Nine cables enter a robot's hollow arm at its shoulder. A cover must close the opening and hold the gland that grips them.

- Opening in the arm: 154 mm across, in a flat rim about 187 mm outside.
- Six M5 threads on a 170 mm circle about the same centre, the first at 30°.
- Gland: M63 × 1.5, on the centre, with a lock nut 5 mm thick behind. Gland, insert and nut weigh about 0.6 kg.
- A 1 mm rubber gasket goes under the rim.
- The cables swing with the arm and tug sideways on the gland.
- Removable, to draw cable plugs through. IP54, with coolant splash.
- Build rate: 400 robots a year, one cover each.

The gland brings its own thread and lock nut, so the cover only has to be a stiff plate with a plain hole. It is S235, 2 mm thick, laser-cut and painted.

The disc is 183 mm across, nearly 2 mm inside the rim all round. Its centre hole is 63.3 mm: the M63 thread passes freely, while the gland's seal and the nut still bear on the plate around it.

Six 5.5 mm holes on the 170 mm circle take the M5 screws. They stand 85 mm apart, which a steel plate bridges without lifting off the gasket.

A thread cut in the plate was the alternative. In 2 mm of steel, a pitch of 1.5 mm gives little more than one turn, so the lock nut is the better hold against sideways tugs.

The model, in FreeCAD:

```python
"""Shoulder hub cover."""

import math
import FreeCAD as App
import Part
from FreeCAD import Vector

CLEARANCES = {3: 3.4, 4: 4.5, 5: 5.5, 6: 6.6, 8: 9, 10: 11, 12: 13.5}


def polar(r, angle):
    return r * math.cos(math.radians(angle)), r * math.sin(math.radians(angle))


def circle_of(d, count, start=0):
    return [polar(d / 2, start + 360 * k / count) for k in range(count)]


SHOULDER_HUB = {"back_r": 92, "mouth": 77}
HUB_COVER_T = 2
GLAND_HOLE = 63.3


def hub_threads(hub):
    return circle_of(2 * hub["mouth"] + 16, 6, 30)


hub = SHOULDER_HUB
d = 2 * hub["back_r"] - 1
thickness = HUB_COVER_T
centre = GLAND_HOLE
points = hub_threads(hub)
screw = 5

disc = Part.makeCylinder(d / 2, thickness)
holes = [Part.makeCylinder(centre / 2, thickness + 2, Vector(0, 0, -1))]
for x, y in points:
    holes.append(Part.makeCylinder(CLEARANCES[screw] / 2, thickness + 2, Vector(x, y, -1)))

result = disc.cut(holes)
Part.show(result)
```
